On the face of a reel's crank arm, a small sliding latch holds the gear-shift rod. Design the cover that guides it. Datum: the arm's face and the crank's axis; Y runs along the arm toward the grip.

- Latch: 12 mm wide, 2 mm thick, from Y = -11.2 to +4.6. A finger pushes its lower end 1.5 mm toward +Y; the cover must stop it there.
- Latch spring: 2 mm across, lying along Y from +4.6 to +11.6, its axis 1.1 mm above the face.
- Rod: 7 mm across, on the axis, rising through the cover. In low gear its tip is 4 mm above the face and has to be pressed 0.6 mm further.
- Threads in the arm: two M2 at X = ±3.7, Y = 12.5.
- Arm: 27.5 mm wide at the axis; a groove in it starts at Y = 19.

The rod pushes the latch up against the cover with about 10 N. Wet hands, line and salt pass over it. 1,500 a year.

The rod's tip limits the height. At 3 mm the cover stays 0.4 mm below it even when it is pressed right in, so a finger can finish the stroke.

The outline is two circles with tangents, 19 mm across round the rod and 16 mm round the screws. It ends at Y = -9.5, so 1.7 mm of latch stands out for the finger and 0.2 mm still does after the push. The top edge is rounded by 1 mm so that line doesn't catch.

Below is a pocket 2.2 mm deep and 12.3 mm wide, open at the latch's end. It guides the latch with 0.2 mm to spare in height, and its closed end at Y = 6.1 is the stop. A 2.4 mm slot beyond it houses the spring. The roof left is 0.8 mm, enough for 10 N.

The rod passes through a 7.5 mm hole, and two countersunk screws lie flush. It is milled from 316 stainless from two sides, with pocket corners a small cutter can reach, and polished.

The part in FreeCAD (millimetres):

```python
"""Latch cover."""

from math import acos, cos, degrees, radians, sin

import FreeCAD as App
import Part
from FreeCAD import Vector

CLEAR = {2: 2.4, 2.5: 2.9, 3: 3.4, 4: 4.5}
LATCH_COVER_D, LATCH_COVER_T, LATCH_COVER_TAIL, LATCH_COVER_REACH = 19, 3, 16, 9.5
ROD_D = 7
LATCH_W = 12
LATCH_TOP = 4.6
LATCH_TRAVEL = 1.5
LATCH_SPRING_L = 7
LATCH_SCREWS, LATCH_SINK, LATCH_ROOM = [(-3.7, 12.5), (3.7, 12.5)], 4.5, 2.2


def polar(r, angle):
    return r * cos(radians(angle)), r * sin(radians(angle))


def pear(d0, d1, reach):
    """Two circles, the second along +Y, and their tangents."""
    lean = degrees(acos((d0 - d1) / 2 / reach))
    (y0, x0), (y1, x1) = polar(d0 / 2, lean), polar(d1 / 2, lean)
    a, b = Vector(-x0, y0, 0), Vector(x0, y0, 0)
    c, d = Vector(x1, reach + y1, 0), Vector(-x1, reach + y1, 0)
    edges = [
        Part.Arc(a, Vector(0, -d0 / 2, 0), b).toShape(),
        Part.LineSegment(b, c).toShape(),
        Part.Arc(c, Vector(0, reach + d1 / 2, 0), d).toShape(),
        Part.LineSegment(d, a).toShape(),
    ]
    return Part.Face(Part.Wire(edges))


p = pear(LATCH_COVER_D, LATCH_COVER_TAIL, LATCH_COVER_REACH).extrude(Vector(0, 0, LATCH_COVER_T))
p = p.makeFillet(1, [e for e in p.Edges if e.BoundBox.ZMin > LATCH_COVER_T - 0.01])

for width, end, radius in ((LATCH_W + 0.3, LATCH_TRAVEL, 1.6), (2.4, LATCH_SPRING_L + 0.3, 0.8)):
    room = Part.makeBox(
        width,
        LATCH_COVER_D,
        LATCH_ROOM,
        Vector(-width / 2, LATCH_TOP + end - LATCH_COVER_D, 0),
    )
    p = p.cut(room.makeFillet(radius, [e for e in room.Edges if e.BoundBox.ZLength > 1]))

p = p.cut(Part.makeCylinder((ROD_D + 0.5) / 2, LATCH_COVER_T))
for x, y in LATCH_SCREWS:
    p = p.cut(Part.makeCylinder(CLEAR[2] / 2, LATCH_COVER_T, Vector(x, y, 0)))
    # a 90 degree sink is as deep as its radius
    sink = LATCH_SINK / 2
    p = p.cut(Part.makeCone(0, sink, sink, Vector(x, y, LATCH_COVER_T - sink)))

result = p.removeSplitter()
Part.show(result)
```
